We need a cover for the harness side of a robot's shoulder casting. It closes an open pocket against dust and splashes, and gets knocked in use.

Datum is the shoulder axis, x forward, z up, on the casting's flat rim. The rim's outline is an R83 arc about (0, 0), a convex R330 arc behind, centred at (160, −194), and a hollow R273 arc in front, centred at (300, −196), joined by tangents. It ends at z −194.5.

Seven M4 holes in the rim: (40.3, 64.5), (−51.8, 55.6), (74.6, −14.5), (−130.3, −52.4), (−162.9, −186.7), (38.6, −95.7), (20.2, −186.2). A foam gasket, 1 mm when squeezed, lies between. Inside, a cable clip at (0, −84) stands 17.3 above the rim, and leads loop round it. The cover comes off for service, so its screws must stay tight after many refits. 400 a year.

A domed shell with seven screw bosses is one shot in a mould, so I choose ABS, 3 mm thick and painted. It gives under a knock and springs back.

The crown stands 33 mm high. That leaves 31 mm from the rim to the inside, counting the gasket, and nearly 14 over the cable clip. The edge rolls over into the crown, so little can catch on it. Only the foot is cut off nearly flat.

ABS creeps under a screw head. Each boss therefore has a Ø6.46 hole for a pressed-in headed brass sleeve, which stands on the casting, takes the clamping force and sets the gasket's 1 mm. The heads sit in Ø8.4 wells.

The two lowest screws are too near the foot for closed wells, which would leave a thin fin of plastic. Their wells open toward the corners instead. Walls and wells have at least 1.5° of draft, and inside corners are rounded to 1.5 mm.

The model, in CadQuery:

```python
"""Near turret cover, for the shoulder casting.

The shoulder axis lies at x = 73, z = 494. The cover stands on y = 0, which is 1 mm off the casting's rim, and rises toward +y.
"""

import math
import cadquery as cq

SHOULDER_X, SHOULDER_Z = 73, 494  # the shoulder axis, from this program's origin
DRAFT = math.tan(math.radians(1.5))
WALL = 7  # castings
SKIN = 3
COVE = SKIN / 2  # inside corners of the turret's covers
COVER_SEAT = 4
COVER_WELL = 8.4
COVER_BOSS = 13
SLEEVE_D, SLEEVE_HEAD, SLEEVE_FIT = 6.5, (8, 1), 0.04  # a headed brass sleeve takes each screw's load in the moulded covers
SHOULDER_CIRCLE, BACK_CIRCLE, THROAT_CIRCLE = (SHOULDER_X, SHOULDER_Z, 83), (233, 300, 330), (373, 298, -273)
TURRET_LINE = [SHOULDER_CIRCLE, BACK_CIRCLE, (-55, 230, 45), (51, 230, 45), THROAT_CIRCLE]
TURRET_SCREWS = [(SHOULDER_CIRCLE, 58), (SHOULDER_CIRCLE, 133), (SHOULDER_CIRCLE, -11), (BACK_CIRCLE, 154), (BACK_CIRCLE, 178.7), (THROAT_CIRCLE, 159),
                 (THROAT_CIRCLE, 178)]
TURRET_CROWN, TURRET_ROUND, COVER_FOOT = 33, 36, 299.5


def on_circle(circle, angle, inset):
    x, z, r = circle
    return x + abs(r - inset) * math.cos(math.radians(angle)), z + abs(r - inset) * math.sin(math.radians(angle))


TURRET_COVER_SCREWS = [on_circle(c, a, WALL) for c, a in TURRET_SCREWS]
TURRET_FLUTES = [90 - math.copysign(45, x) if z < COVER_FOOT + COVER_BOSS else None for x, z in TURRET_COVER_SCREWS]


def outline(circles, y=0, inset=0):
    """The wire at y round these circles, anticlockwise in x and z."""
    unit = lambda angle: complex(math.cos(angle), math.sin(angle))
    spot = lambda c: (c.real, c.imag)
    rounds = [(complex(x, z), r - inset) for x, z, r in circles]
    normals = [(q - p) / abs(q - p) * unit(-math.acos((r - s) / abs(q - p))) for (p, r), (q, s) in zip(rounds, rounds[1:] + rounds[:1])]
    p, r = rounds[0]
    line = cq.Workplane("XZ", origin=(0, y, 0)).moveTo(*spot(p + r * normals[-1]))
    for k, (p, r) in enumerate(rounds):
        come, go, (q, s) = normals[k - 1], normals[k], rounds[(k + 1) % len(rounds)]
        ratio = go / come
        turn = math.atan2(ratio.imag, ratio.real) % math.copysign(2 * math.pi, r)
        line = line.threePointArc(spot(p + r * come * unit(0.5 * turn)), spot(p + r * go)).lineTo(*spot(q + s * go))
    return line.close().val()


def pillow(circles, crown, edge, wall=0):
    """A cover's outside, or with wall its inside: it rises from y = 0 and rolls over into a flat crown."""
    turns = [math.radians(a) for a in range(0, 82, 9)]
    rise = (crown - wall) / math.sin(turns[-1])
    wires = [outline(circles, rise * math.sin(t), wall + (edge - wall) * (1 - math.cos(t)) + 2 * DRAFT * rise * math.sin(t)) for t in turns]
    return cq.Workplane(obj=cq.Solid.makeLoft(wires))


def rod(place, d, low, high):
    """A drafted round well, wider toward high."""
    cone = cq.Solid.makeCone(d / 2, d / 2 + DRAFT * (high - low), high - low, cq.Vector(0, 0, low), cq.Vector(0, 0, 1))
    return cone.moved(place)


def flute(place, d, low):
    """A drafted well that is open toward the place's x."""
    def wire(z):
        r = d / 2 + (z - low) * DRAFT
        return (cq.Workplane("XY", origin=(0, 0, z)).moveTo(0, r).threePointArc((-r, 0), (0, -r))
                .lineTo(20, -r).lineTo(20, r).close().val())

    return cq.Solid.makeLoft([wire(low), wire(60)], True).moved(place)


def wells(d, low):
    """A screw that stands too near the edge for a closed well has the way in which its flute opens."""
    tools = []
    for (x, z), way in zip(TURRET_COVER_SCREWS, TURRET_FLUTES):
        place = cq.Location(cq.Plane(origin=(x, 0, z), xDir=(1, 0, 0), normal=(0, 1, 0)))
        if way is None:
            tools.append(rod(place, d, low, 60))
        else:
            tools.append(flute(place * cq.Location(cq.Vector(0, 0, 0), cq.Vector(0, 0, 1), way), d, low))
    return cq.Workplane("XY").newObject(tools)


def over_slope(z, slope):
    return (cq.Workplane("XY").box(800, 80, 700 - z, centered=(True, False, False))
            .translate((0, -5, z)).rotate((0, 0, z), (1, 0, z), slope))


def coved(room):
    """A cover's room with the corners rounded in which its walls and bosses meet."""
    solid = room.solids().val()
    faces = [(face, face.Edges()) for face in solid.Faces()]

    def crease(edge):
        middle = edge.positionAt(0.5)
        normals = [face.normalAt(middle) for face, edges in faces if any(edge.isSame(e) for e in edges)]
        return len(normals) == 2 and math.degrees(normals[0].getAngle(normals[1])) > 30

    return cq.Workplane(obj=solid.fillet(COVE, [e for e in solid.Edges() if e.positionAt(0.5).y > 0.01 and crease(e)]))


outside, room = (pillow(TURRET_LINE, TURRET_CROWN, TURRET_ROUND, wall).intersect(over_slope(COVER_FOOT + wall, 1.5)) for wall in (0, SKIN))

seat_z = COVER_SEAT - SLEEVE_HEAD[1]
holes = (cq.Workplane("XZ", origin=(0, -2, 0)).pushPoints(TURRET_COVER_SCREWS)
         .circle((SLEEVE_D - SLEEVE_FIT) / 2).extrude(-(seat_z + 3)))
outside = outside.cut(wells(COVER_WELL, seat_z)).cut(holes)
room = coved(room.cut(wells(COVER_BOSS, -1)))

result = outside.cut(room)
```
